The shoulder reducer of a robot is open at the back. Something has to close it and hold the bearing next to the drive belt. Heights are in mm from the face that the reducer is bolted to.
- Reducer: its 79 mm flange ends at height 6, with a 50 mm bore to centre in, free for 2.5 below that height. Six M4 screws on 71 mm pass through it into the arm and can hold this part too.
- Bearing: 6800, 19 mm outside, 5 wide, from 2 to 7. Its inner ring turns and is tight on the shaft, so the outer ring must slide in.
- The wave generator turns just below height 2.
- A belt pulley's rim turns at 8.5, on a 12.4 mm collar.
- Load: belt pull of about 100 N on the bearing.
- 50 a year.

Bearing and reducer must share an axis, so the spigot and the bearing seat are turned in one holding, from aluminium 6061.

The spigot is 49.98 mm and 2 mm long, a close slide in the reducer's 50 mm bore. The flange is 79 mm across like the reducer's and 2 mm thick, from height 6 to 8, which leaves 0.5 mm under the pulley's rim. Six 4.5 mm holes let the reducer's own screws clamp it, so it adds no fasteners.

Inside the spigot the web is 4 mm thick and carries a 24 mm hub for the bearing. The seat is 19.01 mm, so the outer ring slides in. A 1 mm lip with a 17 mm hole stops the ring on the belt side, while the pulley's collar passes freely.

CAD program (CadQuery, mm):

```python
"""J2 input cover."""

import cadquery as cq

BEARINGS = {6800: (10, 19, 5)}  # bore, outside, width

# Size 17 cup
flange, pcd, n, start, m = 79, 71, 6, 90, 4
spigot, seat, back = 50, 26.5, 32.5

SPIGOT_H = 2  # centres a reducer on its motor can, or an input cover on its reducer
outboard = 6800
cover, race = 8, (2, 7)  # from the cheek's face: top of the input cover, and its bearing
CLEAR = {2: 2.4, 2.5: 2.9, 3: 3.4, 4: 4.5, 5: 5.5, 6: 6.6, 8: 9}
BEARING_PLAY = 0.01


def broken(corners):
    """A turned section (r, z); a third number is a chamfer."""
    out = []
    for before, (r, z, *c), after in zip(corners[-1:] + corners[:-1], corners, corners[1:] + corners[:1]):
        if c:
            ways = [(cq.Vector(*p[:2]) - cq.Vector(r, z)).normalized() * c[0] for p in (before, after)]
            out += [(r + w.x, z + w.y) for w in ways]
        else:
            out.append((r, z))
    return out


a, b = race
r = BEARINGS[outboard][1] / 2
seat_r = r + BEARING_PLAY / 2
spigot_r = spigot / 2 - 0.01
face = back - seat  # underside of the flange

input_cover_section = [
    (seat_r, a, 0.3),
    (r + 2.5, a, 0.3),
    (r + 2.5, face - SPIGOT_H),
    (spigot_r, face - SPIGOT_H, 0.3),
    (spigot_r, face),
    (flange / 2, face, 0.3),
    (flange / 2, cover, 0.3),
    (r - 1, cover, 0.2),
    (r - 1, b),
    (seat_r, b),
]

result = (
    cq.Workplane("XZ")
    .polyline(broken(input_cover_section))
    .close()
    .revolve(360, (0, 0, 0), (0, 1, 0))
    .copyWorkplane(cq.Workplane("XY", origin=(0, 0, cover)))
    .polarArray(pcd / 2, start, 360, n)
    .hole(CLEAR[m])
)
```
